Between a pool robot's nose and its hinged lid lies a cover. The lid latches to it, the cable leaves through it, and a dealer takes it off to reach the pump. In mm; x from the middle, y from the front axle, z from the floor.

- Nose edge: y -29 in the middle, y 48 at x ±130.
- Lid edge: y 62 in the middle, y 116 at x ±170.
- Handle roots: outside x ±130, back to y 69. Behind them the side shell's upper edge falls from z 265 to z 240 at y 108.
- Screw pads on the side shell: (±141, 123), top at z 241.5.
- Latch: 104 wide, from y 40, with room for a finger to press its front edge down by 7 mm, which opens it. Its two hooks, x 41 to 47 on each side, reach down at y 73 and catch forward at z 261.3. Together they pull up with 16 N.
- A duct underneath reaches z 260.6 at y 86.
- Cable grommet at (67, 3), seat z 245: head 33, neck 20, for a 2.6 wall. The 10 mm cable is already connected when the cover goes on. A tongue on the nose, 20.4 wide and reaching back to y -1, carries the front of the grommet.
- Air must escape as the robot sinks.

Full sun. 60,000 a year.

Quick removal sets the fixing: two tabs, at x -40 and 30, tuck under the nose's edge, and two 3.5 mm screws at the rear hold the rest. The screws sit on sunk decks that the shut lid hides.

The latch works in a tray with its floor at z 264. That floor is 2.6 mm thick, so its underside lies 0.1 mm above the hooks' catch and 0.8 mm above the duct. The hooks drop through two openings of about 9 x 9 mm.

The connected cable cannot be threaded through a hole. A 21 mm slot runs in from the front edge to the grommet's seat, so the cover slides over the cable. The nose's tongue then fills the slot, and keeps the grommet's 20 mm neck from slipping out.

Sixteen holes of 2.5 mm in the decks let the air out. ASA bears the sun. The mould opens upward; where its halves shut on each other along hidden walls, those lean by 8 degrees, so that the steel does not scrape.

The model, in build123d:

```python
"""Top cover."""

import functools
import math
from build123d import *

DRAFT, FINE_DRAFT = 1, 0.6
SHUT_OFF = 8  # lean of the hidden edges along which a tool's halves shut on each other
CLEAR = {4.2: 4.6, 4: 4.5, 3.5: 3.9, 3: 3.4, 2.9: 3.3}
CORNER_R = 1
WALL = 2.6  # nose, top cover and lid
SEAM = 0.5  # gap between two shells
WAIST_Y = 110  # where the body is widest
FULLNESS = 3.3  # of the plan's front: 2 would be an ellipse
HULL = [(90, 190.5, -61, 340, 3.3), (125, 189, -59, 338, 3.2), (160, 186, -56, 335, 3), (190, 179, -52, 331, 2.85), (215, 172, -47, 328, 2.8), (240, 163, -41, 325, 2.8),
        (270, 149, -32, 319, 2.7), (310, 124, -18, 308, 2.6)]  # z, half width, front, rear, fullness of the rear
ROOF = [(-80, 189, 2, 0), (-47, 216, 3, 0), (-20, 235, 9, 0), (10, 255, 17, 0), (40, 276, 25, 0), (65, 289, 30, 0), (95, 293, 34, 0), (125, 293, 35, 0), (160, 288, 34, 0),
        (190, 283, 29, 9), (240, 277, 20, 11), (275, 271, 15, 11), (300, 264, 11, 8), (330, 251, 8, 3), (355, 236, 6, 0)]  # y, crown, its fall at ROOF_SPAN, height of the spine
ROOF_SPAN, ROOF_POWER = 150, 2.4
SPINE_TOP, SPINE_FOOT = 42, 70  # half widths of the raised spine over the lid's duct
SHOULDER_R = 7
LID_LINE = [(108, 240), (220, 249), (345, 234)]  # y, z
COVER_SEAM = [(0, -29), (50, -24), (82, -12), (107, 7), (121, 24), (130, 48)]  # x, y between nose and top cover
LID_SEAM = [(53, 62), (58, 72), (70, 78), (110, 84), (140, 94), (170, 116)]  # x, y between top cover and lid
HANDLE_LEAN = 30
HANDLE_ROOT = 195  # height of the root along the lean
HANDLE = [(0, 256.5, 123.3, 152.5, 10, 10.5, 0), (40, 255.7, 123.2, 154, 10, 10.5, 3), (75, 253, 123, 159, 10, 11, 6), (102, 248, 122.7, 166, 10, 12, 14), (122, 240, 122.4, 173, 10, 13, 26),
          (137, 227.5, 122, 179, 12, 15, 42), (148, 212, 121.4, 186, 17, 17, 62), (156, HANDLE_ROOT, 121, 192, 22, 22, 90)]  # x, height, front, rear, depth in front and behind, slope of the section
HANDLE_NOTCH_X = 130  # nose and top cover are cut away outside this, round the handle's roots
GROMMET = (67, 3, 245)  # its seat
GROMMET_D = 33
GROMMET_NECK = 20
LATCH_X, LATCH_Y = 52, 40  # half width and front edge
HOOK_X = (41, 47)
HOOK_Y = 73
TRAY_Z, TRAY_REAR, TRAY_WALL_Y = 264, 86, 58  # the top cover's sunk floor under the latch, and where its side walls end
DECK_Z, DECK_REAR, DECK_X = 241.5, 118, (66, 146)  # the top cover's decks under the lid
DECK_VENTS, DECK_VENT_D = [(x, 105) for x in range(70, 127, 8)], 2.5  # they let the air out as the robot sinks
COVER_SCREW = (141, 123)


def table(rows, t):
    """The row at t, on curves that pass through the given rows and never overshoot them."""
    t = min(max(t, rows[0][0]), rows[-1][0])
    k = max(i for i in range(len(rows) - 1) if rows[i][0] <= t)
    rate = lambda i, c: (rows[i + 1][c] - rows[i][c]) / (rows[i + 1][0] - rows[i][0])

    def slope(i, c):
        p, q = rate(max(i - 1, 0), c), rate(min(i, len(rows) - 2), c)
        return 2 * p * q / (p + q) if p * q > 0 else 0

    h = rows[k + 1][0] - rows[k][0]
    u = (t - rows[k][0]) / h
    return [(1 + 2 * u) * (1 - u) ** 2 * rows[k][c] + u * (1 - u) ** 2 * h * slope(k, c) + u * u * (3 - 2 * u) * rows[k + 1][c] + u * u * (u - 1) * h * slope(k + 1, c) for c in range(1, len(rows[0]))]


def steps(a, b, n):
    return [a + (b - a) * k / n for k in range(n + 1)]


def sin(a):
    return math.sin(math.radians(a))


def cos(a):
    return math.cos(math.radians(a))


def tan(a):
    return math.tan(math.radians(a))


def both(points):
    """A half outline, from the middle outward, with its mirror image."""
    return [(-p[0], *p[1:]) for p in points[::-1] if p[0]] + list(points)


def moved(points, du=0.0, dv=0.0):
    return [(u + du, v + dv) for u, v in points]


def outline(*runs):
    """A closed face in XY. A tuple is a corner, a list is a smooth curve through its points."""
    edges, ends = [], []
    for run in runs:
        points = [Vector(*p) for p in (run if isinstance(run, list) else [run])]
        if ends and (ends[-1] - points[0]).length > 1e-6:
            edges.append(Edge.make_line(ends[-1], points[0]))
        if len(points) > 1:
            edges.append(Edge.make_three_point_arc(*points) if len(points) == 3 else Edge.make_spline(points))
        ends += [points[0], points[-1]]
    if (ends[-1] - ends[0]).length > 1e-6:
        edges.append(Edge.make_line(ends[-1], ends[0]))
    face = Face(Wire(edges))
    return face if face.normal_at().Z > 0 else -face


def through(face, axis, start=-400, end=400):
    """The face, drawn in the two other coordinates, extruded along an axis."""
    plane, way = {"x": (Plane.YZ.offset(start), (1, 0, 0)), "y": (Plane.XZ.offset(-start), (0, 1, 0)), "z": (Plane.XY.offset(start), (0, 0, 1))}[axis]
    return Solid.extrude(plane * face, Vector(way) * (end - start))


def block(x0, x1, y0, y1, z0, z1):
    return Solid.make_box(abs(x1 - x0), abs(y1 - y0), abs(z1 - z0), Plane((min(x0, x1), min(y0, y1), min(z0, z1))))


def curve(points, closed=False):
    return Edge.make_spline(points, periodic=closed, parameters=[float(k) for k in range(len(points) + closed)])


def box(u0, u1, v0, v1):
    return [(u0, v0), (u1, v0), (u1, v1), (u0, v1)]


def rounded(points, r=0.0, grow=0.0):
    """A polygon as a face, its corners rounded by r and its sides moved outward by grow."""
    points = [Vector(*p) for p in points]
    if sum(a.cross(b).Z for a, b in zip(points, points[1:] + points[:1])) < 0:
        points.reverse()
    runs = []
    for before, at, after in zip(points[-1:] + points[:-1], points, points[1:] + points[:1]):
        a, b = (at - before).normalized(), (after - at).normalized()
        turn = math.atan2(a.cross(b).Z, a.dot(b))
        out = Vector(a.Y + b.Y, -a.X - b.X).normalized()
        corner, radius = at + out * (grow / math.cos(turn / 2)), r + grow * math.copysign(1, turn)
        leg, rise = radius * math.tan(abs(turn) / 2), math.copysign(radius * (1 / math.cos(turn / 2) - 1), turn)
        runs.append([tuple(corner - a * leg), tuple(corner - out * rise), tuple(corner + b * leg)] if r else tuple(corner))
    return outline(*runs)


def lofted(axis, *sections):
    """Straight walls from section to section; each is (place along the axis, face)."""
    planes = {"x": Plane.YZ.offset, "y": lambda at: Plane.XZ.offset(-at), "z": Plane.XY.offset}
    return Solid.make_loft([planes[axis](at) * face.outer_wire() for at, face in sections], ruled=True)


def tapered(points, axis, start, end, r=0.0, grow=0.0, draft=DRAFT):
    """A polygon extruded with draft: it narrows from start to end."""
    return lofted(axis, (start, rounded(points, r, grow)), (end, rounded(points, r, grow - abs(end - start) * tan(draft))))


def post(at, way, d, length, draft=FINE_DRAFT):
    """A round post or core pin, d across at its foot, that narrows along its way."""
    plane = Plane(at, z_dir=way)
    return Solid.make_cone(d / 2, d / 2 - length * tan(draft), length, plane) if draft else Solid.make_cylinder(d / 2, length, plane)


def rod(at, way, d, length):
    return post(at, way, d, length, 0)


def inside_corners(part, where=lambda middle: True):
    """The part's sharp inside edges whose middle lies in the given region."""
    first, corners = {}, []
    for face in part.faces():
        for edge in face.edges():
            other, middle = first.setdefault(edge, face), edge @ 0.5
            if other is not face and where(middle) and other.normal_at(middle).cross(face.normal_at(middle)).dot(edge % 0.5) > sin(40):
                corners.append(edge)
    return corners


def mirrored(*solids):
    return [*solids, *(s.mirror(Plane.YZ) for s in solids)]


Z = Vector(0, 0, 1)


def hull_row(z, wall, rear):
    """Half width, reach from the waist and fullness of the front or the rear at a height."""
    low, row, high = (table(HULL, z + dz) for dz in (-1, 0, 1))
    inset = [wall * math.hypot(1, (b - a) / 2) for a, b in zip(low, high)]
    return (row[0] - inset[0], row[2] - WAIST_Y - inset[2], row[3]) if rear else (row[0] - inset[0], WAIST_Y - row[1] - inset[1], FULLNESS)


def hull_point(angle, z, wall=0.0):
    """The point of the body's side at an angle from the rear, seen from above."""
    half, reach, full = hull_row(z, wall, cos(angle) > 0)
    r = (abs(sin(angle) / half) ** full + abs(cos(angle) / reach) ** full) ** (-1 / full)
    return Vector(r * sin(angle), WAIST_Y + r * cos(angle), z)


def roof_z(x, y, wall=0.0):
    if wall:
        return roof_z(x, y) - wall * math.hypot(1, (roof_z(x + 2, y) - roof_z(x - 2, y)) / 4, (roof_z(x, y + 2) - roof_z(x, y - 2)) / 4)
    crown, fall, spine = table(ROOF, y)
    flank = min(max((SPINE_FOOT - abs(x)) / (SPINE_FOOT - SPINE_TOP), 0), 1)
    return crown - fall * abs(x / ROOF_SPAN) ** ROOF_POWER + spine * flank * flank * (3 - 2 * flank)


@functools.cache
def hull(wall=0.0):
    return Solid.make_loft([Wire(curve([hull_point(a, z, wall) for a in steps(0, 360, 36)[:-1]], closed=True)) for z in steps(HULL[0][0], HULL[-1][0], 8)])


@functools.cache
def under_roof(wall=0.0):
    sections = []
    for y in steps(ROOF[0][0], ROOF[-1][0], 22):
        top = curve([Vector(x, y, roof_z(x, y, wall)) for x in steps(-196, 196, 28)])
        corners = [top @ 1, Vector(196, y, 60), Vector(-196, y, 60), top @ 0]
        sections.append(Wire([top, *(Edge.make_line(a, b) for a, b in zip(corners, corners[1:]))]))
    return Solid.make_loft(sections)


@functools.cache
def skin(wall=0.0):
    """The body with its rounded shoulder; with a wall, the room inside it."""
    body = (hull(wall) & under_roof(wall)).solid()
    return body.fillet(SHOULDER_R - wall, [e for e in body.edges() if e.bounding_box().min.Z > 150])


@functools.cache
def white_shell():
    """The skin with its wall, open below."""
    (out_base, *outside), (in_base, *inside) = (skin(w).faces().sort_by(Axis.Z) for w in (0.0, WALL))
    return Solid(Shell([*outside, *inside, Face(out_base.outer_wire(), [in_base.outer_wire()])]))


def leaning(across, height):
    """y and z of a place in the handle's own frame."""
    return across * cos(HANDLE_LEAN) - height * sin(HANDLE_LEAN), across * sin(HANDLE_LEAN) + height * cos(HANDLE_LEAN)


ROOT_REAR = leaning(HANDLE[-1][3], HANDLE_ROOT)
GROMMET_SLOT = GROMMET_NECK / 2 + 0.5  # half width of the slot through which the cable enters the top cover
COVER_TAB_X = (-40, 30)


def pedestal():
    """The grommet's seat, where it stands above the roof, with its room below."""
    x, y, z = GROMMET
    return post((x, y, z), -Z, GROMMET_D + 2, 22, -2), post((x, y, z - WALL), -Z, GROMMET_D + 2 - 2 * WALL, 30, -2)


gx, gy, gz = GROMMET
seat, room = pedestal()
rear = lambda dy: moved(LID_SEAM, 0, dy - SEAM)
notch = [(HANDLE_NOTCH_X, ROOT_REAR[0] + 1), (170, ROOT_REAR[0] + 1)]
plan = lambda dy: outline(both(moved(COVER_SEAM, 0, 0.5 - dy)), *notch, rear(dy)[::-1], [(-x, y) for x, y in rear(dy)], *((-x, y) for x, y in notch[::-1]))
behind = lambda dy: outline(rear(dy), (170, 140), (LID_SEAM[0][0], 140))
(x0, x1), lean = DECK_X, (300 - DECK_Z) * tan(SHUT_OFF)
decks = [(x0, 60), (x1, 60), (x1, COVER_SCREW[1] + 6), (COVER_SCREW[0] - 7, COVER_SCREW[1] + 6), (COVER_SCREW[0] - 14, DECK_REAR), (x0, DECK_REAR)]
tray = box(-LATCH_X - 0.8, LATCH_X + 0.8, LATCH_Y - 0.8, 120)
edges = [(x, table(COVER_SEAM, abs(x))[0]) for x in COVER_TAB_X]
tab_z = lambda x, y: roof_z(x, y - 7, WALL) - 0.6
with BuildPart() as cover:
    add(white_shell())
    add(mirrored(lofted("z", (DECK_Z, behind(0.5 - WALL)), (300, behind(-0.5 - WALL))) & through(rounded([(x0 - lean, 300), (x0, DECK_Z), (x1, DECK_Z), (x1 + lean, 300)]), "y", 0, 110) & under_roof(WALL / 2)))  # webs along the lid's seam
    add([tapered(box(x - 6, x + 6, y - 3, y + 2.8), "z", roof_z(x, y + 1, 1.4), tab_z(x, y) - 2.2) for x, y in edges])
    add(lofted("z", (215, plan(0.6)), (300, plan(-0.3))), mode=Mode.INTERSECT)
    add(mirrored(through(outline((ROOT_REAR[0], ROOT_REAR[1] + SEAM), (LID_LINE[0][0], LID_LINE[0][1] + SEAM), (130, 240), (130, 80), (ROOT_REAR[0], 80)), "x", 147, 200)), mode=Mode.SUBTRACT)
    add([block(x - 5, x + 5, y - 6, y + 2, tab_z(x, y) - 2, tab_z(x, y)) for x, y in edges])  # tabs under the nose's edge
    add(mirrored(through(rounded(decks), "z", DECK_Z, DECK_Z + WALL) & through(behind(-0.8), "z")))  # decks under the lid
    # the tray that the latch hooks into
    add(tapered(tray, "z", 300, TRAY_Z - WALL, 3, 2.8) & through(rounded([(0, DECK_Z), (TRAY_WALL_Y - (TRAY_Z - DECK_Z) * tan(SHUT_OFF), DECK_Z), (TRAY_WALL_Y + (300 - TRAY_Z) * tan(SHUT_OFF), 300), (0, 300)]), "x") & under_roof(WALL * 0.6))
    add(through(rounded(box(1 - LATCH_X, LATCH_X - 1, 55, TRAY_REAR), 2), "z", TRAY_Z - WALL, TRAY_Z))
    add([tapered(tray, "z", 300, TRAY_Z, 3, 0.6)] + mirrored(block(HOOK_X[0] - 1.5, HOOK_X[1] + 1.5, HOOK_Y - 0.3, TRAY_REAR - 4, 250, TRAY_Z + 1)), mode=Mode.SUBTRACT)
    fillet(inside_corners(cover.part, lambda p: x0 < abs(p.X) < x1 - 10 and p.Y > 60), CORNER_R)
    fillet(inside_corners(cover.part, lambda p: abs(p.X) < x0 and LATCH_Y - 5 < p.Y < TRAY_WALL_Y - 3), CORNER_R)
    # the grommet's seat, half pedestal and half hollow
    add(seat - under_roof(WALL / 2))
    add(post((0, 0, gz - WALL), Z, GROMMET_D + 2 * WALL, 35, -14).rotate(Axis.Z, -90).translate((gx, gy, 0)) & under_roof(WALL / 2))
    add(rod((gx, gy, gz - WALL), Z, GROMMET_D + 1, WALL))
    add([room, post((gx, gy, gz), Z, GROMMET_D + 1.4, 40, -14), rod((gx, gy, 200), Z, GROMMET_NECK, 80), block(gx - GROMMET_SLOT, gx + GROMMET_SLOT, -40, gy - 3.7, 200, 300)], mode=Mode.SUBTRACT)
    add(mirrored(rod((*COVER_SCREW, DECK_Z), Z, CLEAR[3.5], WALL), *(rod((*c, DECK_Z), Z, DECK_VENT_D, WALL) for c in DECK_VENTS)), mode=Mode.SUBTRACT)

result = cover.part
```
